The white plastic hood of a driverless truck needs a gloss black face that sets off its two lamps. Measure along the hood's surface, in mm, from the line where its flat front ends and the bend to the roof begins; y from the middle.

The bend has a 210 radius, turns 85° and ends at 312. The roof runs on flat to 720. Front, bend and roof are flat across to at least y ±310, and the front goes down to -620.

Lamps, 155 x 58 with 14 corner radii, look out at y ±116, -182. Four 5 mm tooling holes at y ±220, -60 and -360, must be hidden. On the roof the hood has a notch, y ±230 from 518 to the rear, with 12 corner radii; it slides off round a screen's base, which stands 2 inside the notch. M6 screws hold the hood at y ±260, 590 and 675.

The hood is ABS. It carries no load. 150 a year.

The surface bends one way only, so a flat sheet can follow it without being stretched. A blank of 2 mm gloss black ABS is laser-cut, bent hot over a form to the hood's 210 mm radius, and bonded on. As hood and face are both ABS, they grow alike with heat.

The sheet is 584 mm wide, inside the part of the hood that is flat across. It runs down to -415, where it narrows a little and ends in 105 mm corners. That still covers the lower tooling holes by about 25 mm.

The lamp windows are 1 mm larger than the lamps, for an even 0.5 mm gap. On the roof the sheet splits into two tongues, 62 mm wide, beside the screen's base. The hood's screws pass through them in 6.6 mm holes, so they clamp the face as well.

The model, in CadQuery:

```python
"""Fascia, as it sits on the truck: X runs toward the forks and Z up, from the floor under the load axle. The brief's zero line is the X axis of FRONT."""

import math
import cadquery as cq

BOTH = (-1, 1)
CLEAR = {3: 3.4, 4: 4.5, 5: 5.5, 6: 6.6, 8: 9, 10: 11, 12: 13.5, 16: 17.5, 20: 22}


def pairs(*spots):
    """Each spot and its mirror image across the truck's middle."""
    return [(x, side * y) for x, y in spots for side in BOTH]


def twins(*spots):
    """Each spot of an upright plate and its mirror image to the left."""
    return [(side * u, v) for u, v in spots for side in BOTH]


HOOD_X = -1472
HOOD_LOW = 357
HOOD_TOP = 1168
HOOD_Y = 477
HOOD_LEAN = 5
HOOD_BROW = 210
HOOD_SCREWS = pairs((-930, 260), (-845, 260))
NOTCH_X, NOTCH_Y, NOTCH_R = -1002, 230, 12  # the hood slides off round the screen's plinth
FASCIA_T, FASCIA_Y, FASCIA_REAR, FASCIA_CHIN, FASCIA_DROP = 2, 292, -812, 258, 415
LAMP_W, LAMP_H, LAMP_R, LAMP_Y, LAMP_DROP = 155, 58, 14, 116, 182
SCREEN_FOOT_Z = HOOD_TOP + FASCIA_T
NY = (0, -1, 0)

LEAN = math.radians(HOOD_LEAN)
BROW_X = HOOD_X + (HOOD_TOP - HOOD_LOW) * math.tan(LEAN)  # where the hood's front and top would meet
BROW_LEG = HOOD_BROW * math.tan((math.pi / 2 - LEAN) / 2)
FRONT = cq.Plane(
    origin=(BROW_X - BROW_LEG * math.sin(LEAN), 0, HOOD_TOP - BROW_LEG * math.cos(LEAN)),
    xDir=NY,
    normal=(-math.cos(LEAN), 0, math.sin(LEAN)),
)
LAMPS = twins((LAMP_Y, -LAMP_DROP))
ALONG_FRONT_NORMAL = cq.selectors.ParallelDirSelector(FRONT.zDir)


def brow(inset, low, rear, half_width):
    """The hood as a solid block, this far inside its outer surface."""
    x = lambda z: HOOD_X + (z - HOOD_LOW) * math.tan(LEAN) + inset / math.cos(LEAN)
    top = HOOD_TOP - inset
    return (
        cq.Workplane("XZ")
        .polyline([(x(low), low), (rear, low), (rear, top), (x(top), top)])
        .close()
        .extrude(half_width, both=True)
        .edges("|Y").edges(">Z").edges("<X")
        .fillet(HOOD_BROW - inset)
    )


def lamp_windows():
    return (
        cq.Workplane(FRONT)
        .pushPoints(LAMPS)
        .rect(LAMP_W + 1, LAMP_H + 1)
        .extrude(10, both=True)
        .edges(ALONG_FRONT_NORMAL)
        .fillet(LAMP_R + 0.5)
    )


def roof_screws(z):
    return (
        cq.Workplane("XY", origin=(0, 0, z))
        .pushPoints(HOOD_SCREWS)
        .circle(CLEAR[6] / 2)
        .extrude(-12)
    )


def roof_notch(z):
    return (
        cq.Workplane("XY", origin=(0, 0, z))
        .moveTo(NOTCH_X / 2, 0)
        .rect(-NOTCH_X, 2 * NOTCH_Y)
        .extrude(-12)
        .edges("|Z").edges("<X")
        .fillet(NOTCH_R)
    )


chin = (
    cq.Workplane(FRONT)
    .polyline([(FASCIA_Y, -40), (FASCIA_CHIN, -FASCIA_DROP), (-FASCIA_CHIN, -FASCIA_DROP), (-FASCIA_Y, -40)])
    .close()
    .extrude(10, both=True)
    .edges(ALONG_FRONT_NORMAL).edges("<Z")
    .fillet(105)
)
trim = (
    cq.Workplane(FRONT)
    .polyline([(HOOD_Y, -40), (HOOD_Y, -1000), (-HOOD_Y, -1000), (-HOOD_Y, -40)])
    .close()
    .extrude(10, both=True)
    .cut(chin)
)

fascia = (
    brow(-FASCIA_T, HOOD_LOW, FASCIA_REAR, FASCIA_Y)
    .cut(brow(0, 0, 0, HOOD_Y))
    .cut(trim)
    .cut(lamp_windows())
    .cut(roof_screws(SCREEN_FOOT_Z + 1))
    .cut(roof_notch(SCREEN_FOOT_Z + 1))
)

result = fascia
```
